One of two folding blades on a rotor that turns clockwise, seen from above. An 800 g quadcopter has four rotors and must hover for half an hour, so low power matters most.

- Pivot: a 4.4 mm post, 7.5 mm from the rotor's axis, in a slot 2.9 mm high. A spring washer below the blade needs 0.4 mm of that.
- Thrust of each blade: 1 N in hover at about 5,500 rpm, 2 N in gusts.
- Shaft power of the rotor in hover: 16 W at most.
- Top speed: 9,000 rpm.
- The nearest rotor, with the same blades, has its axis 242 mm away.
- The blade swings out by itself and folds back by hand.
- Outdoor use, up to 40 °C. 40,000 a year.

Low power asks for a large disc. The blade reaches 97 mm from its pivot, so the rotor is 209 mm across and clears its neighbour by 33 mm.

In hover the air passes the disc at √(1.96 / (2 × 1.2 × 0.0343)) = 4.9 m/s. At 27 mm from the pivot it meets the blade at 14°, near the tip at 5°. The pitch therefore falls from 20° there to 8° at 85 mm. The chord is widest, 22 mm, at 27 mm and narrows to 5 mm at the tip.

I mould it in PA6-GF30 for stiffness. The section stays full toward the rear, so that the melt reaches the 0.3 mm trailing edge.

The blade weighs about 2.6 g and pulls with some 110 N at 9,000 rpm. The eye, 9 mm outside, 4.56 mm inside and 2.5 mm thick, carries that at 110 / 11 = 10 MPa.

CAD program (CadQuery, mm):

```python
"""Propeller blade CW."""

import math
import cadquery as cq

SIDES = (1, -1)
POST_D = 4.4
EYE_R = 4.5
ROOT_T = 2.5
TRAILING_EDGE = 0.3
BLADE = [(2.8, 3, 0, 6, 2.3, 0), (6, 3.1, 0, 6.2, 2.3, 0), (12, 4.6, 1, 11.5, 2.1, 19), (19, 7, 1.9, 19.5, 1.9, 22), (27, 8, 2.1, 22, 1.7, 20),
         (45, 7.3, 1.7, 19.5, 1.5, 14.5), (65, 6, 1.4, 15.5, 1.3, 10.5), (85, 4.4, 1.3, 11.5, 1.1, 8), (93, 3.2, 1.3, 9.4, 1, 7.3), (97, 0.3, 1, 5, 1, 7)]


def smooth(rows, count):
    """Rows at even steps, on curves that pass through the given ones and never overshoot them."""
    rates = [[(v - u) / (b[0] - a[0]) for u, v in zip(a, b)] for a, b in zip(rows, rows[1:])]
    slopes = [rates[0], *([2 * p * q / (p + q) if p * q > 0 else 0 for p, q in zip(a, b)] for a, b in zip(rates, rates[1:])), rates[-1]]
    out = []
    for i in range(count):
        s = rows[0][0] + (rows[-1][0] - rows[0][0]) * i / (count - 1)
        k = min(sum(r[0] <= s for r in rows), len(rows) - 1) - 1
        h = rows[k + 1][0] - rows[k][0]
        t = (s - rows[k][0]) / h
        out.append([(1 + 2 * t) * (1 - t) ** 2 * a + t * (1 - t) ** 2 * h * p + t * t * (3 - 2 * t) * b + t * t * (t - 1) * h * q
                    for a, b, p, q in zip(rows[k], rows[k + 1], slopes[k], slopes[k + 1])])
    return out


AEROFOIL = [(0, 0), (0.025, 0.5), (0.1, 0.84), (0.3, 1), (0.6, 0.95), (0.9, 0.78), (1, 0)]


def camber_lines():
    """For each section of a blade, points from the leading to the trailing edge: on the camber line, and half the thickness there."""
    for x, y, z, chord, thick, pitch in smooth(BLADE, 32):
        arch, tail = chord * 0.035 * min(pitch / 7, 1), TRAILING_EDGE + max(thick - 1.9, 0) * 2
        yield [(cq.Vector(x, y - t * chord * math.cos(math.radians(pitch)), z - t * chord * math.sin(math.radians(pitch)) + 4 * arch * t * (1 - t)), max(f * thick, t * tail) / 2) for t, f in AEROFOIL]


def make_propeller_blade_ccw():
    sections, steps = [], [math.sqrt(t) for t, _ in AEROFOIL]
    for line in camber_lines():
        top, low = ([p + cq.Vector(0, 0, s * h) for p, h in line] for s in SIDES)
        sections.append(cq.Wire.assembleEdges([*[cq.Edge.makeSpline(side, parameters=steps) for side in (top, low)], cq.Edge.makeLine(top[-1], low[-1])]))
    eye = cq.Workplane("XY").circle(EYE_R).extrude(ROOT_T / 2, both=True)
    post = cq.Workplane("XY").circle(POST_D / 2 + 0.08).extrude(ROOT_T / 2, both=True)
    return cq.Workplane(obj=cq.Solid.makeLoft(sections)).union(eye).cut(post)


def make_propeller_blade_cw():
    return make_propeller_blade_ccw().mirror("XZ")


result = make_propeller_blade_cw()
```
